Design the shaft that two hand cranks turn at up to 60 rpm on an exercise bike. Measure from the bike's centre plane, left positive.

- Two 6004 bearings (20 x 42 x 12) sit at -36 to -24 and -8 to 4.
- A ring 2 mm thick follows, then a pulley hub from 6 to 38 that takes a 6 x 6 x 25 key from 8 to 33.
- A crank bracket with a 14.1 mm square hole slips on each end, its inner face 76 from the centre plane. The crank bar lies on the bracket 29 mm further out, and the shaft must not touch it.
- An M8 stud clamps each bar and reaches 12.4 mm past the bar's inner face into the shaft.

Each hand gives up to 200 N, 205 mm from the centre plane and at up to 179 mm radius. The shaft must not wander sideways. Dry indoor use, 20,000 a year.

One hand puts 200 x 0.179 = 36 N m into the shaft and bends it with 200 x 0.207 = 41 N m at the left bearing. The bending reverses every turn, and the keyway and ring grooves are notches. I therefore turn it from quenched and tempered 42CrMo4 bar, mill the squares and keyway, and blacken it.

The body is 20 mm, to suit the bearings, and 152 mm long. Beyond it, 14 mm squares run out 28 mm at each end. The step between them seats the bracket, and the square stops 1 mm short of the crank bar, so the stud clamps the bar onto the bracket.

Each end is tapped M8, 15 mm deep. Grooves of 19 mm diameter for circlips lie outside the right bearing and 0.3 mm beyond the pulley hub, and hold the whole row in place. The keyway is 3.5 mm deep.

The part in OpenSCAD (millimetres):

```openscad
// Hand shaft.

$fn = 96;

SHAFT_D = 20;
SQUARE = 14;
SQUARE_LONG = 28;
HAND_HALF = 76;
BOSS_LEFT = 4;
HEAD_BOSS = 40;
CLIP_SLOT = 1.3;
CLIP_GROOVE = 19;
END_PLAY = 0.3;
KEY = 6;
KEY_DEPTH = 3.5;
KEY_FROM = 8;
HAND_KEY = 25;
HAND_HUB = 32;
PULLEY_FACE = BOSS_LEFT + 2;

// Where the circlip grooves begin, along the shaft toward the left.
function shaft_grooves(boss, hub) =
    [BOSS_LEFT - boss - CLIP_SLOT, PULLEY_FACE + hub + END_PLAY];

// A countersunk, tapped bore going down from z = end.
module tapped_bore(end, d, depth, tap, countersink) {
    r = d / 2;
    point = 0.3 * d;
    wide = tap[0] / 2;
    translate([0, 0, end])
        rotate_extrude()
            polygon([
                [0, 2],
                [countersink / 2 + 2, 2],
                [wide, wide - countersink / 2],
                [wide, -tap[1]],
                [r, -tap[1]],
                [r, point - depth],
                [0, -depth]
            ]);
}

module bar() {
    difference() {
        union() {
            cylinder(h = 2 * HAND_HALF, d = SHAFT_D, center = true);
            cube([SQUARE, SQUARE, 2 * (HAND_HALF + SQUARE_LONG)], center = true);
        }
        for (z = shaft_grooves(HEAD_BOSS, HAND_HUB))
            translate([0, 0, z])
                linear_extrude(CLIP_SLOT)
                    difference() {
                        circle(r = SHAFT_D / 2 + 1);
                        circle(d = CLIP_GROOVE);
                    }
    }
}

module keyway() {
    hull()
        for (z = [KEY_FROM + KEY / 2, KEY_FROM + HAND_KEY - KEY / 2])
            translate([SHAFT_D / 2 - KEY_DEPTH, 0, z])
                rotate([0, 90, 0])
                    cylinder(h = KEY, d = KEY);
}

module bore() {
    tapped_bore(HAND_HALF + SQUARE_LONG, 6.8, 20, [8, 15], 9);
}

difference() {
    bar();
    keyway();
    bore();
    mirror([0, 0, 1]) bore();
}
```
